- Rear shell of a carriage that sends 40 mm balls from one inlet to either of two throwing heads.
- Datum: gate pivot (0, 0), x across, y up; joint with the front shell z = 0, rear negative.
- Balls enter upward at (0, −13) and leave at (±66, 121), in a 43 mm way shared equally with the front shell.
- Gate: 41 mm radius, swings ±20° with a ball in it; its rear edge runs at z = −21.6.
- Front shell: 5.9 mm bosses end at (±88, 18), z = 0.
- Lugs 3.5 thick, centred on the joint, are clamped by screws at (±34, 110), (±98, 110) and (±46, −1).
- Ball sensors, 6 mm, at (±10.6, 29.1), faces at z = −23, fitted from behind.
- One motor lead crosses at (0, 80).
- Two lead sockets, 9 mm square and centred on the joint, sit in the bottom rim at (±66, −13).
- Carries heads of 1.2 kg, and 112 N when lifted.
- 2,000 a year.

The shell is both housing and half of a forked ball way, so I mould the way's walls into a 2.5 mm ABS tray, 34 mm deep. Parted at the middle of the ball, the fork needs no cores.

Each branch leaves the pivot at 20°, in line with the swung gate, then bends at 40 mm radius toward its outlet. A ball runs on a narrow 1.8 mm rail rather than on the back wall, which leaves less surface for dust and drag. Behind the gate, where the ball moves sideways, concentric ribs at the same height carry ball and gate.

Screw wells reach almost to the joint, so each screw clamps its lug directly across a 2 mm floor. Ribs tie the wells to the rim, where the heads' load arrives.

Two wells end in rings for the front shell's bosses, one round and one slotted. That lines up the two halves of the ball way, so no step catches a ball.

The model, in build123d:

```python
"""Carriage rear. Here y is the height above the floor, so the gate's pivot, the brief's datum, lies at (0, 782)."""

import math
from build123d import *

WALL = 2.5
DRAFT = 0.6
SHUT_DRAFT = 3
RIB = 1.8
BORE = 43
CLEAR = 3.3
BOSS_D = 5.9
WELL_D = 6.4
WELL_FLOOR = 2
SOCKET_PLAY, SOCKET_DEPTH = 0.2, 2.5  # of the rings that locate one moulding on another's bosses
SENSOR_D = 6
BOND = 0.2
WEB_Z = 22
CHANNEL_WALL = 2.3
FEED_MODULE = 1.5
PINION_TEETH = 18
DECK_Z = 769
CARRIAGE_HALF = 107
CARRIAGE_TOP = 903
REAR_Z = -34
HEAD_Y = 66
CARRIAGE = [(-CARRIAGE_HALF, DECK_Z, 24), (CARRIAGE_HALF, DECK_Z, 24), (CARRIAGE_HALF, CARRIAGE_TOP, 0), (-CARRIAGE_HALF, CARRIAGE_TOP, 0)]
FORK_R, FORK_ANGLE, FORK_KNEE, SENSOR_REACH = 40, 48, 57, 31
GATE_Y = 782
GATE_SWING = 20
GATE_R = 41
GATE_WING = 48
GATE_WALL = 2.6
GATE_ROOF_R = 56
GATE_TEETH = 42
GATE_MOTOR_Y = GATE_Y + FEED_MODULE * (GATE_TEETH + PINION_TEETH) / 2
ARM_GAP, LUG_T, NECK_SCREW_Y, PLATE_LUG_X, PLATE_SCREW_Y = 32, 3.5, 892, 46, 781
LUG_SCREWS = [(side * HEAD_Y + way * ARM_GAP, NECK_SCREW_Y) for side in (-1, 1) for way in (-1, 1)] + [(side * PLATE_LUG_X, PLATE_SCREW_Y) for side in (-1, 1)]
SHELL_SCREWS, LUG_W, LUG_PLAY = [(-88, 800), (88, 800)], 10, 0.05
LEAD_HOLES, LEAD_EXIT_X, WEDGE_HOLE = [(-71, 874), (71, 874)], 66, (0, 862)
LEAD_SOCKET_W = 9
BOSS_Y = 827


def polar(radius, angle, centre=(0, 0)):
    return (centre[0] + radius * math.cos(math.radians(angle)), centre[1] + radius * math.sin(math.radians(angle)))


def lean(depth, draft=DRAFT):
    """How far a drafted wall moves over a depth."""
    return abs(depth) * math.tan(math.radians(draft))


def bends(corners, closed):
    """Each corner with its radius and the ways in and out."""
    points = [Vector(x, y) for x, y, _ in corners]
    for k, point in enumerate(points):
        before, after = (point - points[k - 1]).normalized(), (points[(k + 1) % len(points)] - point).normalized()
        if not closed and k in (0, len(points) - 1):
            before = after = after if k == 0 else before
        yield point, corners[k][2], before, after


def shifted(corners, left, closed=True):
    """The same line, moved to its left."""
    moved = []
    for point, radius, u, v in bends(corners, closed):
        point += Vector(-u.Y - v.Y, u.X + v.X) * (left / (1 + u.dot(v)))
        moved.append((point.X, point.Y, radius and max(radius - math.copysign(1, u.cross(v).Z) * left, 0)))
    return moved


def outline(corners, inset=0):
    """A polygon with rounded corners, drawn in by inset."""
    if sum(a[0] * b[1] - b[0] * a[1] for a, b in zip(corners, corners[1:] + corners[:1])) < 0:
        corners = corners[::-1]
    arcs = []
    for point, radius, u, v in bends(shifted(corners, inset), True):
        half = math.radians(u.get_angle(v)) / 2
        reach = radius * math.tan(half)
        arcs.append((point - u * reach, point + (v - u).normalized() * radius * (1 / math.cos(half) - 1) if radius else None, point + v * reach))
    with BuildSketch() as sketch:
        with BuildLine():
            for (start, middle, end), following in zip(arcs, arcs[1:] + arcs[:1]):
                if middle:
                    ThreePointArc(start, middle, end)
                if (following[0] - end).length > 1e-6:
                    Line(end, following[0])
        make_face()
    return sketch.sketch


def lane(path, right, left):
    """The strip between two offsets of an open path."""
    return outline(shifted(path, right, False) + shifted(path, left, False)[::-1])


def rect(x0, x1, y0, y1, radius=0, inset=0):
    return outline([(x0, y0, radius), (x1, y0, radius), (x1, y1, radius), (x0, y1, radius)], inset)


def discs(d, points=((0, 0),), bore=0):
    with BuildSketch() as sketch:
        with Locations(*points):
            Circle(d / 2)
            if bore:
                Circle(bore / 2, mode=Mode.SUBTRACT)
    return sketch.sketch


def slots(width, height, points, radius=0):
    with BuildSketch() as sketch:
        with Locations(*points):
            RectangleRounded(width, height, radius) if radius else Rectangle(width, height)
    return sketch.sketch


def arc_slot(radius, middle, half_angle, width):
    with BuildSketch() as sketch:
        SlotArc(Edge.make_three_point_arc(*(polar(radius, middle + k * half_angle) for k in (-1, 0, 1))), width)
    return sketch.sketch


def prisms(sketch, z0, z1, draft=DRAFT, edge=0):
    """The sketch carried from z0 to z1, narrowing by the draft, its far edge rounded."""
    solids, way = [], math.copysign(1, z1 - z0)
    for face in sketch.faces():
        solid = Solid.extrude(face, (0, 0, z1 - z0))
        if draft:
            solid = solid.draft([f for f in solid.faces() if abs(f.normal_at().Z) < 0.01], Plane((0, 0, 0), z_dir=(0, 0, way)), draft)
        if edge:
            solid = solid.fillet(edge, solid.faces().sort_by(Axis.Z)[-1 if way > 0 else 0].outer_wire().edges())
        solids.append(solid.moved(Pos(0, 0, z0)))
    return solids


def pad(sketch, z0, z1, draft=DRAFT, edge=0):
    add(prisms(sketch, z0, z1, draft, edge))


def pocket(sketch, z0, z1, draft=DRAFT, edge=0):
    add(prisms(sketch, z0, z1, draft, edge), mode=Mode.SUBTRACT)


def pierce(sketch, z0, z1):
    pocket(sketch, z0, z1, 0)


def boss_sockets(points, way):
    """Rings on the ends of two wells take the bosses of the other moulding: one round, one slotted toward it."""
    bore, line = BOSS_D + SOCKET_PLAY + 2 * lean(SOCKET_DEPTH, SHUT_DRAFT), Vector(points[1]) - Vector(points[0])
    with BuildSketch() as slot:
        with Locations(points[1]):
            SlotCenterToCenter(0.6, bore, rotation=math.degrees(math.atan2(line.Y, line.X)))
    pad(discs(WELL_D + 2 * RIB - 0.2, points), 0, way * SOCKET_DEPTH)
    pocket(discs(bore, points[:1]) + slot.sketch, way * SOCKET_DEPTH, 0, SHUT_DRAFT)


def wells(points, mouth, end):
    """Cups that bring a screw's head down to the piece that it holds."""
    way, bore = math.copysign(1, end - mouth), WELL_D + 2 * lean(end - mouth)
    pad(discs(bore + 2 * RIB, points), mouth + way * (WALL - 0.5), end)
    pocket(discs(bore, points), mouth, end - way * WELL_FLOOR)
    pierce(discs(CLEAR, points), end - way * WELL_FLOOR, end)


GATE_AT = (0, GATE_Y)


def branch(side, y1):
    """Centre line of the ball's way from the gate's pivot to one head."""
    x, y = polar(FORK_KNEE, 90 - GATE_SWING, GATE_AT)
    return [(*GATE_AT, 0), (side * x, y, FORK_R), (side * HEAD_Y, y + (HEAD_Y - x) / math.tan(math.radians(FORK_ANGLE)), FORK_R), (side * HEAD_Y, y1, 0)]


def fork(half, y1):
    return lane(branch(-1, y1), -half, half) + lane(branch(1, y1), -half, half)


def carriage_notches():
    """Openings in the rim of both shells, with their depths: ball ways, lugs and the sockets of the leads."""
    top, bottom = CARRIAGE_TOP - 1.5, DECK_Z + 1.5
    return [(slots(BORE, 6, [(-HEAD_Y, top), (HEAD_Y, top), (0, bottom)]), WEB_Z),
            (slots(LUG_W + 0.8, 5, [(x, top if y > BOSS_Y else bottom) for x, y in LUG_SCREWS]), LUG_T / 2 + 0.4),
            (slots(LEAD_SOCKET_W + 0.7, 5, [(-LEAD_EXIT_X, bottom), (LEAD_EXIT_X, bottom)]), LEAD_SOCKET_W / 2 + 0.1)]


def carriage_shell(face):
    """The tray with half of the fork's walls and a rail along each way."""
    way = math.copysign(1, face)
    for inset, mode in ((0, Mode.ADD), (WALL, Mode.SUBTRACT)):
        tray = prisms(outline(CARRIAGE, inset), 0, face - way * inset)[0]
        rim = tray.faces().sort_by(Axis.Z)[-1 if way > 0 else 0].edges().sort_by(Axis.Y)[:-1]
        add(tray.fillet(9 - inset, rim), mode=mode)
    root = face - way * (WALL - 0.5)
    walls = fork(BORE / 2 + CHANNEL_WALL, CARRIAGE_TOP - 1.5) - fork(BORE / 2, CARRIAGE_TOP) - discs(2 * GATE_R + 3, [GATE_AT]) - discs(FEED_MODULE * (PINION_TEETH + 3.6), [(0, GATE_MOTOR_Y)])
    rails = fork(RIB / 2, CARRIAGE_TOP - 1.5)
    if way > 0:
        rails -= discs(2 * GATE_ROOF_R + 3, [GATE_AT])
        walls -= slots(14, 7, [(math.copysign(85, x), y) for x, y in LEAD_HOLES])  # way for the wheel motors' leads
    pad(walls, root, 0)
    pad(rails, root, way * WEB_Z)
    for x, y in LUG_SCREWS:  # ribs tie the screws' posts to the rim
        pad(rect(x - 1.1, x + 1.1, *((y, CARRIAGE_TOP - 1.5) if y > BOSS_Y else (DECK_Z + 1.5, y))), face - way * (WALL - 1), way * (LUG_T / 2 + 1))
    for notch, depth in carriage_notches():
        pocket(notch, 0, way * depth, SHUT_DRAFT)
    pierce(slots(15, 7, [WEDGE_HOLE], 3), face - way * WALL, face)


BALL_SENSORS = [polar(SENSOR_REACH, 90 - side * GATE_SWING, GATE_AT) for side in (-1, 1)]

inner = REAR_Z + WALL
with BuildSketch() as grid:  # carries ball and gate as they swing
    add(rect(-RIB / 2, RIB / 2, DECK_Z + 1.5 - GATE_Y, GATE_ROOF_R))
    for radius, half_angle in ((12, 90), (BORE / 2 + 1.5, 105), (GATE_R - GATE_WALL / 2, GATE_WING + GATE_SWING)):
        add(arc_slot(radius, 90, half_angle, RIB))
    add(discs(5.5))
with BuildPart() as shell:
    carriage_shell(REAR_Z)
    wells(LUG_SCREWS, REAR_Z, -LUG_T / 2 - LUG_PLAY)
    wells(SHELL_SCREWS, REAR_Z, 0)
    boss_sockets(SHELL_SCREWS, 1)
    pad(Pos(*GATE_AT) * grid.sketch, inner - 0.5, -WEB_Z)
    pad(discs(SENSOR_D + 4, BALL_SENSORS), inner - 0.5, -WEB_Z)
    pocket(discs(SENSOR_D + BOND + 0.2, BALL_SENSORS), REAR_Z, -WEB_Z)

result = shell.part
```
